- Stiffens the soft wheel disc of a light rover where it bolts to the axle.
- Datum: wheel axis.
- Inner side: a metal flange, 50 mm across, with four M3 screws on a 40 mm circle.
- Outer side: a polyurethane disc, 170 mm across and 8 thick, held by the same screws.
- A plastic boss of 25 mm passes through the middle and centres it.
- Worst load: 212 N sideways on the disc's rim when the wheel wedges in a crack.
- Every gram counts, as the robot is hauled by hand. It should be cheap to replace.
- Rock at up to 40 °C, grit. Quantity: four a year.

The disc alone would fold round the 50 mm flange, so this plate carries the support out to 120 mm.

It is flat, so I cut it by laser from 3 mm aluminium 6061-T6 and drill the four screw holes. It weighs about 65 g. The same plate at 5 mm would add about 44 g a wheel. The middle is 25.4 mm, an easy fit on the boss.

Seven windows between radii of 29 and 52 mm save about 22 g. They leave webs about 17 mm wide at the inner end and an 8 mm ring outside. Window corners are rounded by 1 mm, since sharp ones would raise the stress further.

The wedged wheel is the hard case. 212 N acts 56 mm beyond the windows' inner edge; if three webs share it, they see about 155 MPa, and the alloy bears 240. The disc behind helps a little. The 1 mm corners raise the stress by about half, to some 233 MPa, which is still under 240 but only just. A plate of 5 mm acrylic would be about 17 g lighter a wheel, but its corners would see some 84 MPa, and at 40 °C acrylic breaks near 60, so it could crack when the wheel wedges. I'd still load one of the aluminium plates to proof before using it.

Compared with a 5 mm plate, this one is 2 mm thinner. I ask the wheel's designer to set the disc 2 mm further in, and to use M3 x 20 screws in place of M3 x 22.

The part in FreeCAD (millimetres):

```python
"""Wheel adapter."""

import math

import FreeCAD as App
import Part
from FreeCAD import Vector

RING_R = 20
WHEEL_SCREWS = 4
ADAPTER_D, ADAPTER_T = 120, 3  # aluminium 6061-T6
WINDOWS, WINDOW_IN, WINDOW_OUT, WINDOW_ANGLE, WINDOW_CORNER, WINDOW_PHASE = 7, 29, 52, 27, 1, 3
BOSS_D = 25
BOSS_PLAY = 0.4
M3_CLEAR = 3.4


def polar(radius, angle):
    a = math.radians(angle)
    return Vector(radius * math.cos(a), radius * math.sin(a), 0)


def make_window():
    outer = [polar(WINDOW_OUT, a) for a in (-WINDOW_ANGLE / 2, 0, WINDOW_ANGLE / 2)]
    inner = [polar(WINDOW_IN, a) for a in (WINDOW_ANGLE / 3, 0, -WINDOW_ANGLE / 3)]
    outline = Part.Wire([
        Part.Arc(*outer).toShape(),
        Part.LineSegment(outer[2], inner[0]).toShape(),
        Part.Arc(*inner).toShape(),
        Part.LineSegment(inner[2], outer[0]).toShape(),
    ])
    window = Part.Face(outline).extrude(Vector(0, 0, ADAPTER_T))
    corners = [e for e in window.Edges if e.BoundBox.ZLength > ADAPTER_T / 2]
    return window.makeFillet(WINDOW_CORNER, corners)


adapter = Part.makeCylinder(ADAPTER_D / 2, ADAPTER_T)
cuts = [Part.makeCylinder((BOSS_D + BOSS_PLAY) / 2, ADAPTER_T)]

window = make_window()
for i in range(WINDOWS):
    cuts.append(window.rotated(Vector(0, 0, 0), Vector(0, 0, 1), WINDOW_PHASE + i * 360 / WINDOWS))

for i in range(WHEEL_SCREWS):
    cuts.append(Part.makeCylinder(M3_CLEAR / 2, ADAPTER_T, polar(RING_R, i * 360 / WHEEL_SCREWS)))

result = adapter.cut(cuts)
Part.show(result)
```
